Each drive wheel of a robotic mower needs a part that fixes its gearmotor to the chassis, carries the shaft's outer bearing and keeps water out. Datum: the chassis wall's outer face, z outward on the axle.

- Wall: 42.7 mm hole in a flat round face 51 mm across; 4.2 mm tapping screws at (±30, ±15).
- Gearmotor: enters through the hole, front face at z = 0, with a 27.9 mm spigot 2 mm long; four M3 threads on a 35 mm circle, for M3 × 20 screws with 0.5 mm nylon sealing washers under their heads, since their holes open inside the O-ring.
- Shaft 12 mm; bearing 6001 (28 × 8) at z = 2 to 10; lip seal 12 × 22 × 5 outside it.
- O-ring 44 × 2 against the wall.
- The turning wheel hub begins at z = 18.

Loads: 80 N radial at z = 49, and 6 N m of motor reaction. Wet grass and mud. Make 60,000 a year.

Bearing, spigot and seal must share one axis, so I put all three seats in one moulding of glass-filled nylon, which stays stiff under the wheel's overhung load.

The bearing's seat is 10 mm deep and takes the gearmotor's spigot in its first 2 mm. It is moulded undersize and bored to 27.98 mm, since moulding draft alone would leave it 0.17 mm tapered. A 2 mm shoulder parts it from the 22 mm seal seat. The whole is 17 mm long and clears the hub by 1 mm.

The flange is 4 mm thick. At 6 N m each wall screw takes 6 / (4 × 0.0335) = 45 N and each M3 screw 86 N. The M3 screws pass through bosses 12 mm high. A groove 1.55 mm deep squeezes the O-ring by 22 %, between the motor's screws and the wall's.

The part in CadQuery (millimetres):

```python
"""Motor mount."""

import cadquery as cq

DRAFT = 1.0
LARGE_CLEAR = 4.5
GEARBOX_PCD = 35
BEARING_SEAT = (27.98, 10)  # N7 for a 6001 bearing
MOUNT_T = 4
MOUNT_L = 17
MOUNT_SCREWS = [(a, b) for a in (-30, 30) for b in (-15, 15)]

seat, deep = BEARING_SEAT[0] / 2, BEARING_SEAT[1]

plate = (
    cq.Sketch()
    .polygon([
        (37, -19), (37, 19), (14, 26.3), (-14, 26.3),
        (-37, 19), (-37, -19), (-14, -26.3), (14, -26.3), (37, -19),
    ])
    .vertices("<X or >X")
    .fillet(6)
    .reset()
    .vertices("<Y or >Y")
    .fillet(12)
    .reset()
)
mount = cq.Workplane("XY").placeSketch(plate).extrude(MOUNT_T, taper=DRAFT)

housing = (
    cq.Workplane("XZ")
    .polyline([(0, 1), (16.9, 1), (16.7, 12), (13.9, 12), (13.8, MOUNT_L), (0, MOUNT_L)])
    .close()
    .revolve(360, (0, 0), (0, 1))
)
bosses = (
    cq.Workplane("XY", origin=(0, 0, 1))
    .polarArray(GEARBOX_PCD / 2, 45, 360, 4)
    .circle(6.8 / 2)
    .extrude(11, taper=DRAFT)
)
mount = mount.union(housing).union(bosses)

# seat of the 6001 bearing, shoulder, seat of the 12 x 22 x 5 shaft seal
bore = (
    cq.Workplane("XZ")
    .polyline([
        (0, 0), (seat + 0.5, 0), (seat, 0.5), (seat, deep), (10, deep), (10, 12),
        (11, 12), (11, MOUNT_L - 0.5), (11.5, MOUNT_L), (0, MOUNT_L),
    ])
    .close()
    .revolve(360, (0, 0), (0, 1))
)
groove = cq.Workplane("XY").circle(24.6).circle(21.9).extrude(1.55)  # groove of the 44 x 2 O-ring
gearbox_holes = (
    cq.Workplane("XY")
    .polarArray(GEARBOX_PCD / 2, 45, 360, 4)
    .circle(3.2 / 2)
    .extrude(13, taper=-0.5)
)
mount_holes = (
    cq.Workplane("XY")
    .pushPoints(MOUNT_SCREWS)
    .circle(LARGE_CLEAR / 2)
    .extrude(MOUNT_T, taper=-0.5)
)

result = mount.cut(bore).cut(groove).cut(gearbox_holes).cut(mount_holes)
```
